Close the lower rear of a restaurant robot's chassis, down to the wheels. Datum: floor under the chassis middle, x forward, z up, in mm.

- Outline: rear half of a 540 x 490 plan, corners R86, end R1600. The sides are R3000 and lean in toward the rear, by 1.5° already at x = 0, where the plan is 490 wide. The front half meets you at x = 0.
- Base plate, underside at z = 37: two pegs at x = -248, y = ±76, shoulder 5.5 across and 3.15 long, with heads.
- Side screws, M4, at x = 24, z = 65. Each passes a 2.5 wide pocket between the front half (y = ±239.7) and a steel tab (±237.2).
- The cover above ends at z = 85.3, 6 to 9 inside the plan.
- Caster wheels sweep R65 about x = -188, y = ±158, up to z = 79.
- Keep 25 above the floor.

Chairs and shoes knock it; mop water splashes it. Once the cover is off, it must draw off rearward with only the two side screws out. We need 2,000 a year.

The part must be held at the back without screws there, and at the sides by two screws that sit in the other half. That, and the curved outline, call for a moulding: ABS, 3 mm thick, which takes knocks and water.

Two lugs under the base plate have 5.8 mm slots, open toward the front, so the skirt slides onto its pegs. At each side a tongue, 2.2 mm thick and 20 high at its tip, reaches 34 mm past the seam into the 2.5 mm pocket, and a 4.5 mm hole at x = 24 lets the screw catch it. The space behind the tongues' roots is kept free from below for a slide in the mould.

The wall starts 30 mm above the floor. At the top it steps in and ends in a 2 mm lip up to z = 93, about 0.4 mm behind the cover's edge, so no open gap shows and splashes meet an overlap.

The model, in FreeCAD:

```python
"""Rear skirt."""

import FreeCAD as App
import Part
from FreeCAD import Vector
from math import acos, asin, atan2, cos, degrees, hypot, radians, sin, tan

WALL = 3
COVE = WALL / 2  # in the inside corners between a moulding's walls
LEAST_DRAFT = 0.6
GAP = 0.3
CLEAR = {2.9: 3.4, 3: 3.4, 3.5: 4, 4: 4.5, 5: 5.5, 6: 6.6, 8: 9}
LUG_W = 16
PEG_D = 5.5
SIDE_R, SIDE_LEAD = 3000, 1.5
CHASSIS = (270, 245, 86, 1600)
SKIRT = [(30, 0), (79, 0.5), (85, 5.5), (86.6, 9.4), (93, 9.6)]  # it ends in a lip behind the cover's edge
SKIRT_ROOM = [(32, 3), (78, 3.5), (83, 8), (84.6, 11.4), (92, 11.6)]
SIDE_SCREW_X = 24
SKIRT_SCREW_Z = 65
TONGUE_T = 2.5
TONGUE_H = 20
TONGUE_TIP = 34
TONGUE_RELIEF = 115
SKIRT_LUG = (248, 76)
BASE_Z = 37

LENGTH, WIDTH, CORNER, CROWN = CHASSIS
SIDE_CENTRE = Vector(SIDE_R * sin(radians(SIDE_LEAD)), WIDTH - SIDE_R * cos(radians(SIDE_LEAD)), 0)
CROWN_CENTRE = Vector(CROWN - LENGTH, 0, 0)


def rounded(length, width, radius, z):
    x, y = length / 2 - radius, width / 2 - radius
    arcs = [
        Part.makeCircle(radius, Vector(cx, cy, z), Vector(0, 0, 1), start, start + 90)
        for cx, cy, start in ((x, y, 0), (-x, y, 90), (-x, -y, 180), (x, -y, 270))
    ]
    edges = []
    for arc, following in zip(arcs, arcs[1:] + arcs[:1]):
        edges += [arc, Part.makeLine(arc.Vertexes[-1].Point, following.Vertexes[0].Point)]
    return Part.Wire(edges)


def tapered(length, width, radius, depth, placement, draft=3):
    """A window, pad or rib that grows along the placement's z axis."""
    grow = depth * tan(radians(draft))
    solid = Part.makeLoft(
        [rounded(length, width, radius, 0), rounded(length + 2 * grow, width + 2 * grow, radius + grow, depth)],
        True,
        True,
    )
    return solid.transformed(placement.toMatrix())


def lug(x, y, z, reach, bore):
    """A foot for a peg at (-x, y), which grows outward into its shell's wall; it is slotted."""
    slope, slot = tan(radians(LEAST_DRAFT)), bore / 2
    outlines = []
    for along in (-5, reach):
        w = LUG_W / 2 + along * slope
        h = WALL / 2 + (along - 1) * slope
        middle = Vector(-x - along, y, z + WALL / 2)
        corners = [middle + Vector(0, a * w, b * h) for a, b in ((-1, -1), (1, -1), (1, 1), (-1, 1))]
        outlines.append(Part.makePolygon(corners + corners[:1]))
    foot = Part.makeLoft(outlines, True, True)

    base = Vector(-x, y, z - 2 * WALL)
    low, high = base + Vector(0, -slot, 0), base + Vector(0, slot, 0)
    mouth = Part.makePolygon([high, base + Vector(6, slot + GAP, 0), base + Vector(6, -slot - GAP, 0), low])
    arc = Part.Arc(low, base + Vector(-slot, 0, 0), high).toShape()
    opening = Part.Face(Part.Wire(mouth.Edges + [arc])).extrude(Vector(0, 0, 4 * WALL))
    return foot.cut(opening)


def section(radius):
    """The wall's section in the XZ plane, with its outside at radius; it is coved under its shoulder and lip."""
    rows = SKIRT_ROOM + SKIRT[::-1]
    points = [Vector(radius - inset, 0, z) for z, inset in rows]
    edges, last = [], points[-1]
    for i, point in enumerate(points):
        if rows[i] in (SKIRT_ROOM[1], SKIRT[3]):
            back = (points[i - 1] - point).normalize()
            on = (points[i + 1] - point).normalize()
            angle = back.getAngle(on) / 2
            start = point + back * (COVE / tan(angle))
            end = point + on * (COVE / tan(angle))
            middle = point + (back + on).normalize() * (COVE / sin(angle) - COVE)
            edges += [Part.makeLine(last, start), Part.Arc(start, middle, end).toShape()]
            last = end
        else:
            edges.append(Part.makeLine(last, point))
            last = point
    return Part.Face(Part.Wire(edges))


def bend(centre, radius, start, end):
    """The wall along one arc of the plan, between two angles in degrees."""
    solid = section(radius).revolve(Vector(0, 0, 0), Vector(0, 0, 1), end - start)
    solid.rotate(Vector(0, 0, 0), Vector(0, 0, 1), start)
    solid.translate(centre)
    return solid


def wall():
    """Half a ring of chassis wall, round the plan."""
    # the corner's arc touches the side's and the crown's from inside
    to_side, to_crown = SIDE_R - CORNER, CROWN - CORNER
    line = CROWN_CENTRE - SIDE_CENTRE
    span = hypot(line.x, line.y)
    turn = atan2(line.y, line.x) + acos((to_side**2 + span**2 - to_crown**2) / (2 * to_side * span))
    corner = SIDE_CENTRE + Vector(to_side * cos(turn), to_side * sin(turn), 0)
    side_end = degrees(turn)
    crown_start = degrees(atan2(corner.y - CROWN_CENTRE.y, corner.x - CROWN_CENTRE.x))

    crown = bend(CROWN_CENTRE, CROWN, crown_start, 360 - crown_start)
    others = [
        bend(SIDE_CENTRE, SIDE_R, 90, side_end),
        bend(corner, CORNER, side_end, crown_start),
        bend(Vector(corner.x, -corner.y, 0), CORNER, 360 - crown_start, 360 - side_end),
        bend(Vector(SIDE_CENTRE.x, -SIDE_CENTRE.y, 0), SIDE_R, 360 - side_end, 270),
    ]
    ring = crown.multiFuse(others)
    return ring.common(Part.makeBox(400, 600, 200, Vector(-400 - GAP / 2, -300, 0)))


def side_seat(rows, z):
    """How far out a chassis wall's inside is where its side screw sits."""
    (z0, a), (z1, b) = rows[:2]
    radius, lead = SIDE_R - a - (b - a) * (z - z0) / (z1 - z0), radians(SIDE_LEAD)
    turn = asin((SIDE_SCREW_X + SIDE_R * sin(lead)) / radius)
    return WIDTH - SIDE_R * cos(lead) + radius * cos(turn)


SKIRT_SEAT = side_seat(SKIRT_ROOM, SKIRT_SCREW_Z) - 1.2


def tongue(side):
    """It steps in from a rear half's edge and laps behind the front half, where the side screw catches it"""
    laps = []
    for x, thickness, out in ((TONGUE_TIP, TONGUE_T - GAP, -1.2), (-0.5, 4, 1)):
        place = App.Placement(Vector(x, side * (SKIRT_SEAT + out), SKIRT_SCREW_Z), App.Rotation(Vector(0, 1, 0), -90))
        laps.append(tapered(TONGUE_H, thickness, 0.5, x + WALL + 1, place, LEAST_DRAFT))
    return laps[0].fuse(laps[1]).removeSplitter()


def tongue_relief(room, side):
    """What a slide keeps free behind the tongues' roots, from below."""
    (z0, low), (z1, high) = room[:2]
    top, bottom = SKIRT_SCREW_Z + TONGUE_H / 2 + 1, z0 - 60
    place = App.Placement(
        Vector(-WALL - 1 - TONGUE_RELIEF / 2, side * SKIRT_SEAT, top), App.Rotation(Vector(1, 0, 0), 180)
    )
    radii = [SIDE_R + GAP - low - (high - low) * (z - z0) / (z1 - z0) for z in (bottom - 1, top + 1)]
    relief = tapered(TONGUE_RELIEF + 1, 40, 2, top - bottom, place, LEAST_DRAFT)
    cone = Part.makeCone(
        radii[0], radii[1], top - bottom + 2, Vector(SIDE_CENTRE.x, side * SIDE_CENTRE.y, bottom - 1)
    )
    return relief.common(cone)


def skirt():
    x, y = SKIRT_LUG
    # the lugs end halfway through the wall
    within = Part.makeCylinder(CROWN - WALL / 2, 100, CROWN_CENTRE)
    lugs = [lug(x, side * y, BASE_Z - WALL, 30, PEG_D + GAP).common(within) for side in (1, -1)]
    return wall().multiFuse(lugs).removeSplitter()


half = skirt()
for side in (1, -1):
    half = half.fuse(tongue(side)).removeSplitter()
    half = half.cut(tongue_relief(SKIRT_ROOM, side))
    hole = Part.makeCylinder(
        CLEAR[4] / 2, 16, Vector(SIDE_SCREW_X, side * SKIRT_SEAT - 8, SKIRT_SCREW_Z), Vector(0, 1, 0)
    )
    half = half.cut(hole)

result = half.removeSplitter()
Part.show(result)
```
